Samples in a vacuum drying oven stand on one removable shelf. It needs at least 200 x 250 mm of surface, carries 5 kg (design for 50 N along its middle), and should warm the samples evenly at up to 200 °C.

The chamber is 228.6 mm wide and 300 mm deep inside, with 5 mm radii along the floor's edges. Its walls and floor are hot. In vacuum no air carries heat, so the shelf gets it only by radiation and by touching the floor.

It slides out through the door opening, where a rubber seal narrows the way to 224 mm. The seal also stands 2.3 mm above the floor, except beyond 93 mm from the middle on either side, where the floor is bare up to the lip. The shelf must slide over the lip without catching the rubber.

Traces of solvent vapour are present, and nothing on the shelf may give off gas. It is wiped with alcohol. Yearly need: 600.

Heat decides the material: aluminium spreads it across the shelf far better than stainless steel. I use 1.5 mm 5052 sheet, laser cut and folded, and leave it bare, since a coating could give off gas in vacuum.

The shelf is 222 mm wide, 1 mm clear of the seal on each side, and 289 mm deep. Its sides fold down 20 mm and turn inward into two long feet, which take heat from the floor along the whole depth.

The feet reach from 111 to 97 mm from the middle, so they run only where the floor is bare, 4 mm clear of the rubber. Their flat part starts at 108 mm, clear of the floor's corner radius, so they lie flat. At 14 mm they are also narrow enough to let a gooseneck punch in for the upper bends. Their inner corners are rounded to 10 mm.

With 50 N along the middle, the top sees (50 x 216/4)/(289 x 1.5²/6) = 25 MPa, far below yield.

CAD program (CadQuery, mm):

```python
"""Shelf."""

import cadquery as cq

SHELF_W = 222
SHELF_L = 289
SHELF_H = 20
SHELF_T = 1.5
SHELF_FOOT, SHELF_FOOT_R = 14, 10

inside = (
    cq.Workplane("XY", origin=(0, 0, SHELF_T))
    .box(SHELF_L, SHELF_W - 2 * SHELF_T, SHELF_H - 2 * SHELF_T, centered=(False, True, False))
    .edges("|X")
    .fillet(SHELF_T)
)
opening = cq.Workplane("XY").box(
    SHELF_L, SHELF_W - 2 * SHELF_FOOT, 2 * SHELF_T, centered=(False, True, False)
)

shelf = (
    cq.Workplane("XY")
    .box(SHELF_L, SHELF_W, SHELF_H, centered=(False, True, False))
    .edges("|X")
    .fillet(2 * SHELF_T)
    .cut(inside)
    .cut(opening)
)
shelf = (
    shelf.edges("|Z")
    .filter(lambda edge: abs(edge.Center().y) < SHELF_W / 2 - SHELF_FOOT + 0.1)
    .fillet(SHELF_FOOT_R)
)

result = shelf
```
